- Houses and guides the poppet of a pulsed hydrazine valve, and guides its magnet's flux.
- Datum: the valve's foot, on a flat flange.
- Flange: an M18 × 1 stud rising nearly 10 mm, sealed by an O-ring 19 × 1.5 at the foot.
- Poppet: magnetic steel, 15.94 mm diameter. Its top is 34 mm above the datum when shut, and it must stop after 0.8 mm of lift.
- Spring on the poppet: 7.6 mm outside, 14 mm long when shut.
- Coil: 20 mm bore, 36 mm high, held by an M20 × 1.5 nut 10 mm high.
- Inlet: a stainless tube, 9.525 mm outside, starting 82 mm above the datum.
- The coil must lift 30 N on a low battery.
- 24 bar, surges to 29, rated 40. Sixteen a year.

The body is pressure vessel, bearing and magnetic circuit in one, so it needs a magnetic steel that resists hydrazine: 430 stainless. It is turned from 28.575 mm hexagon bar, which leaves a spanner grip and a seat for the coil.

A 16 mm bore guides the poppet with 0.06 mm of play and ends 34.8 mm up, which stops it after 0.8 mm. An 8 mm pocket beyond holds the spring, and a 5 mm bore brings in the fuel.

Flux would rather run through the tube's wall than across the poppet's gap. Just below the stop I therefore thin the wall from 2 to 0.8 mm over 5 mm. Its section falls from 113 to 42 mm², so it saturates early and more flux crosses the gap. At 40 bar the thin wall bears 4 × 8 / 0.8 = 40 MPa.

The O-ring's recess is 1.15 mm deep, a squeeze of 23 %.

The model, in CadQuery:

```python
"""Valve body."""

import math

import cadquery as cq

FEED_D = 9.525
NECK_TOP = 42
FLANGE_T = 6
COLLAR_TOP = NECK_TOP + FLANGE_T
VALVE_THREAD_D = 18
SEAT_Z = 58
VALVE_AF, VALVE_HEX_H, VALVE_TUBE_D, VALVE_H, VALVE_THREAD_TOP = 28.575, 20, 20, 82, 68
POPPET_D = 16
POPPET_L = 24
POPPET_WAY_D = 5
STROKE = 0.8
WAIST_D, WAIST_L = 17.6, 5  # the tube saturates here, so the coil's flux crosses the gap over the poppet
SPRING_D = 7.6
SPRING_L = 14
SEAL_GROOVE_D = 22.2
SEAL_GROOVE_H = 1.15
POPPET_TOP = SEAT_Z - COLLAR_TOP + POPPET_L
WAIST_Z = POPPET_TOP + STROKE - WAIST_L
VALVE_OUTSIDE = [
    (VALVE_TUBE_D / 2, VALVE_HEX_H), (VALVE_TUBE_D / 2, WAIST_Z), (WAIST_D / 2, WAIST_Z), (WAIST_D / 2, WAIST_Z + WAIST_L),
    (VALVE_TUBE_D / 2, WAIST_Z + WAIST_L), (VALVE_TUBE_D / 2, VALVE_THREAD_TOP - 1.2), (VALVE_TUBE_D / 2 - 1.2, VALVE_THREAD_TOP),
    (FEED_D / 2, VALVE_THREAD_TOP), (FEED_D / 2, VALVE_H),
]
VALVE_INSIDE = [
    (SEAL_GROOVE_D / 2, 0), (SEAL_GROOVE_D / 2, SEAL_GROOVE_H), (VALVE_THREAD_D / 2, SEAL_GROOVE_H), (VALVE_THREAD_D / 2, 13),
    (VALVE_THREAD_D / 2 - 0.5, 13), (VALVE_THREAD_D / 2 - 0.5, 17), (POPPET_D / 2, 17), (POPPET_D / 2, POPPET_TOP + STROKE),
    (SPRING_D / 2 + 0.2, POPPET_TOP + STROKE), (SPRING_D / 2 + 0.2, POPPET_TOP + SPRING_L),
    (POPPET_WAY_D / 2, POPPET_TOP + SPRING_L), (POPPET_WAY_D / 2, VALVE_H),
]


def half_section(outside, inside=None):
    """The sketch that a turned piece is revolved from; solid unless it has an inside."""
    inside = inside or [(0, outside[0][1]), (0, outside[-1][1])]
    return cq.Workplane("XZ").polyline(outside + inside[::-1]).close()


body = (
    cq.Workplane("XY")
    .polygon(6, VALVE_AF / math.cos(math.pi / 6))
    .extrude(VALVE_HEX_H)
    .union(half_section(VALVE_OUTSIDE).revolve(360, (0, 0, 0), (0, 1, 0)))
    .cut(half_section(VALVE_INSIDE).revolve(360, (0, 0, 0), (0, 1, 0)))
)

result = body
```
